Housing of the air cylinder that moves a gripper forward. Measure back from its front face, and up or down from the piston's axis.

- Piston 20 mm, stroke 40 mm; with cover and rubber pads it needs 76 mm of depth.
- The rod cover steps from 24 to 21 mm at 5.5 mm and its 21 mm part ends at 12.6 mm. A 24 x 1.2 circlip holds it.
- Two 12 mm guide rods, 23.5 mm up and down, run in bushes 14 mm outside and 15 long. Tilting moment with the slide out: 6 N m.
- One side takes M5 screws at 7 and 67 mm back, 33 up and down, and 3 mm dowels at 7 back, 22 down, and 67 back, 22 up.
- The opposite side has two G1/8 ports and two 4 mm magnetic switches.
- An M4 screw in the rear face holds the clip for the switches' leads, 7 mm up and 12.5 mm from the piston's axis toward the side with the M5 screws.
- Pressure 0.5 MPa, at worst 0.7, in coolant.
- Yearly need: 200.

Switch grooves and rod passages run the full length, so a profile gives the grooves free of machining and the passages ready cored. I have it extruded in 6063, 36 x 78 mm, saw it to 80 mm, face the ends and machine only bores, seats and holes. Aluminium also lets the switches see the piston's magnet.

The cylinder is a blind bore, 76 mm deep. The 4 mm left at the rear replaces a second cover and its seal. The bore steps from 24 to 21 to 20 mm with tapered lead-ins, so no seal scrapes over the circlip's groove or the front port on its way in. It is hard-anodised against wear.

The bushes sit at 0.5 and 45 mm, with centres 44.5 mm apart. The 6 N m then puts 135 N on each pair, only 0.4 MPa per bush. Behind them the passages are 0.5 mm wider, and the rear bushes drop through to their seats. The M5 threads are 11.5 mm deep, over two diameters in soft metal.

CAD program (build123d, mm):

```python
"""Slide body."""

import math
from typing import NamedTuple
from build123d import *

RIGHT = (1, 0, 0)
LEFT = (-1, 0, 0)
BACK = (0, 1, 0)
FRONT = (0, -1, 0)
BREAK, LEAD = 0.3, 0.5  # broken edges; lead-in of bores and shaft ends
PITCH = {2: 0.4, 4: 0.7, 5: 0.8, 6: 1, 8: 1.25, 10: 1.5}  # ISO metric coarse
G18, G18_PITCH = 9.728, 0.907  # ISO 228 G1/8
DRILL_POINT, JIG_POINT = 140, 118
SEAL_LEAD, SEAL_LEAD_ANGLE = 0.5, 60  # the cone on which an O-ring enters its bore


class Holes(NamedTuple):
    """Like holes in one face: drilled, reamed or tapped to d for depth, with a counterbore (d, depth) or a countersink (d)."""
    kind: str
    d: float
    depth: float
    facing: tuple
    points: list
    through: bool = False
    flat: bool = False
    counterbore: tuple = None
    sink: float = None
    sink_angle: float = 90
    fine: float = None
    jig: bool = False

    @property
    def pitch(self):
        return self.fine or PITCH[self.d]

    @property
    def drill_d(self):
        under = self.pitch if self.kind == "tap" else 0.5 if self.d > 13 else 0.2
        return self.d if self.kind == "drill" else round(self.d - under + 0.001, 1)

    @property
    def drill_depth(self):
        spare = 0 if self.through or self.jig or self.kind == "drill" else 1.5 * self.pitch + 0.2 if self.kind == "tap" else 0.6
        return self.depth + spare

    @property
    def point(self):
        return 0 if self.flat else self.drill_d / 2 / math.tan(math.radians((JIG_POINT if self.jig else DRILL_POINT) / 2))

    @property
    def mouth(self):
        top = self.counterbore[0] if self.counterbore else self.d
        return self.sink if self.sink is not None else top + 2 * BREAK if top > 2.5 else 0


class Groove(NamedTuple):
    """A turned groove: diameter at its floor, where it starts along the axis, and its width."""
    d: float
    z: float
    width: float

    @property
    def middle(self):
        return self.z + self.width / 2


def both(size):
    return -size, size


def seal_lead(d, z, lead=SEAL_LEAD):
    """The two corners of the cone that leads a seal into a bore d, which starts at z."""
    return (d + 2 * lead, z), (d, z + lead / math.tan(math.radians(SEAL_LEAD_ANGLE / 2)))


SWITCH_GROOVE_D, SWITCH_GROOVE_W, SWITCH_GROOVE_IN = 4.25, 3.05, 2.55  # C-slot for 4 mm round switches
SLIDE_W = 36
SLIDE_H = 78
SLIDE_L = 80
SLIDE_SCREWS = [(y, z) for y in (7, 67) for z in both(33)]
SLIDE_PINS = [(7, -22), (67, 22)]
SLIDE_CORNER, SLIDE_GROOVE_Z, GUIDE_Z, GUIDE_D, CORED_GUIDE = 1, 20, 23.5, 12, 13
SLIDE_RECESS_W, SLIDE_RECESS = 17, 2  # along the top and the bottom of the profile
CYLINDER_D = 20
CYLINDER_DEPTH = 76
CLIP_BORE_D, CLIP_BORE_DEPTH, SLIDE_CLIP_GROOVE = 24, 5.5, Groove(25.2, 1.8, 1.3)  # DIN 472
COVER_SEAT_D, COVER_SEAT_DEPTH, CYLINDER_LEAD = 21, 18.5, 0.4  # the bore is stepped, so that no seal touches the circlip's groove or the front port
BUSH, BUSH_YS = (GUIDE_D, 14, 15), (0.5, 45)
BUSH_SPAN = BUSH_YS[1] + BUSH[2]
SLIDE_PORT_YS, SLIDE_PORT_Z = (17, 72), 4
SLIDE_BORE = Holes("ream", CYLINDER_D, CYLINDER_DEPTH - 0.6, FRONT, [(0, 0, 0)], flat=True, sink=0)
SLIDE_BUSH_SEATS = Holes("ream", BUSH[1], BUSH_SPAN + 1, FRONT, [(0, 0, z) for z in both(GUIDE_Z)], through=True, sink=BUSH[1] + 2 * LEAD)
SLIDE_BUSH_WAYS = Holes("drill", BUSH[1] + 0.5, SLIDE_L - BUSH_SPAN - 0.5, BACK, [(0, SLIDE_L, z) for z in both(GUIDE_Z)])  # the rear bushes drop through these to their seats
SLIDE_THREADS = Holes("tap", 5, 11.5, RIGHT, [(SLIDE_W / 2, y, z) for y, z in SLIDE_SCREWS])
SLIDE_DOWELS = Holes("ream", 2.98, 5.5, RIGHT, [(SLIDE_W / 2, y, z) for y, z in SLIDE_PINS])
SLIDE_PORTS = Holes("tap", G18, 5.1, LEFT, [(-SLIDE_W / 2, y, SLIDE_PORT_Z) for y in SLIDE_PORT_YS], flat=True, fine=G18_PITCH)  # G1/8
SLIDE_ORIFICES = Holes("drill", 2.5, 11, LEFT, SLIDE_PORTS.points)
ROD_COVER_Y = SLIDE_CLIP_GROOVE.z + SLIDE_CLIP_GROOVE.width
P_CLIP_THREAD = Holes("tap", 4, 8, BACK, [(12.5, SLIDE_L, 7)])  # relieves the leads of the slide's switches


def chamfered(corners, inside=False):
    """The (radius, z) points of a turned outline given as (diameter, z[, chamfer]) from its low end to its high end."""
    points = [Vector(c[0] / 2, c[1]) for c in corners]
    face = Vector(1 if inside else -1, 0)
    near = [points[0] + face, *points, points[-1] + face]
    out = []
    for before, here, after, corner in zip(near, near[1:], near[2:], corners):
        out += [here + (other - here).normalized() * corner[2] for other in (before, after)] if len(corner) > 2 else [here]
    return [(p.X, p.Y) for p in out]


def section(points):
    """A half section about z through (radius, z) points."""
    with BuildSketch(Plane.XZ) as sketch:
        with BuildLine():
            Polyline(*points, close=True)
        make_face()
    return sketch.sketch


def hole_shape(holes):
    r, pilot, mouth = holes.d / 2, holes.drill_d / 2, holes.mouth / 2
    top = holes.counterbore[0] / 2 if holes.counterbore else r
    points = [(0, 0)] + ([(mouth, 0), (top, (top - mouth) / math.tan(math.radians(holes.sink_angle / 2)))] if mouth else [(top, 0)])
    if holes.counterbore:
        points += [(top, -holes.counterbore[1]), (r, -holes.counterbore[1])]
    points.append((r, -holes.depth))
    if holes.drill_depth > holes.depth:
        points += [(pilot, -holes.depth), (pilot, -holes.drill_depth)]
    with BuildPart() as shape:
        revolve(section(points + [(0, -holes.drill_depth - (0 if holes.through else holes.point))]), Axis.Z)
    return shape.part


def mouths(holes, below=0):
    """Places at the holes' mouths, or so far below them, with z pointing out."""
    return [Plane(Vector(p) - Vector(holes.facing) * below, z_dir=holes.facing).location for p in holes.points]


def drill(*sets):
    for holes in sets:
        shape = hole_shape(holes)
        with Locations(*mouths(holes)):
            add(shape, mode=Mode.SUBTRACT)


def switch_groove(x, y, side):
    """The C-slot at (x, y) of a profile, open toward side along x."""
    with Locations((x, y)):
        Circle(SWITCH_GROOVE_D / 2, mode=Mode.SUBTRACT)
    with Locations((x + side * SWITCH_GROOVE_IN, y)):
        Rectangle(2 * SWITCH_GROOVE_IN, SWITCH_GROOVE_W, mode=Mode.SUBTRACT)


def slide_profile():
    with BuildSketch() as profile:
        Rectangle(SLIDE_W, SLIDE_H)
        chamfer(profile.vertices(), SLIDE_CORNER)
        for side in both(1):
            switch_groove(SWITCH_GROOVE_IN - SLIDE_W / 2, side * SLIDE_GROOVE_Z, -1)
            with Locations((0, side * SLIDE_H / 2)):
                RectangleRounded(SLIDE_RECESS_W, 2 * SLIDE_RECESS, SLIDE_CORNER, mode=Mode.SUBTRACT)
            with Locations((0, side * GUIDE_Z)):
                Circle(CORED_GUIDE / 2, mode=Mode.SUBTRACT)
    return profile.sketch


seat = [(CLIP_BORE_D, 0, LEAD), (CLIP_BORE_D, SLIDE_CLIP_GROOVE.z), (SLIDE_CLIP_GROOVE.d, SLIDE_CLIP_GROOVE.z), (SLIDE_CLIP_GROOVE.d, ROD_COVER_Y), (CLIP_BORE_D, ROD_COVER_Y),
        (CLIP_BORE_D, CLIP_BORE_DEPTH), *seal_lead(COVER_SEAT_D, CLIP_BORE_DEPTH), (COVER_SEAT_D, COVER_SEAT_DEPTH), *seal_lead(CYLINDER_D, COVER_SEAT_DEPTH, CYLINDER_LEAD)]
with BuildPart() as body:
    extrude(Plane.XZ * slide_profile(), -SLIDE_L)
    chamfer([edge for end in body.faces().filter_by(Plane.XZ) for edge in end.outer_wire().edges()], BREAK)
    drill(SLIDE_BORE, SLIDE_BUSH_SEATS, SLIDE_BUSH_WAYS, SLIDE_THREADS, SLIDE_DOWELS, SLIDE_PORTS, SLIDE_ORIFICES, P_CLIP_THREAD)
    with BuildSketch():
        Polygon((0, 0), *chamfered(seat, True), (0, seat[-1][1]), align=None)
    revolve(axis=Axis.Y, mode=Mode.SUBTRACT)

result = body.part
```
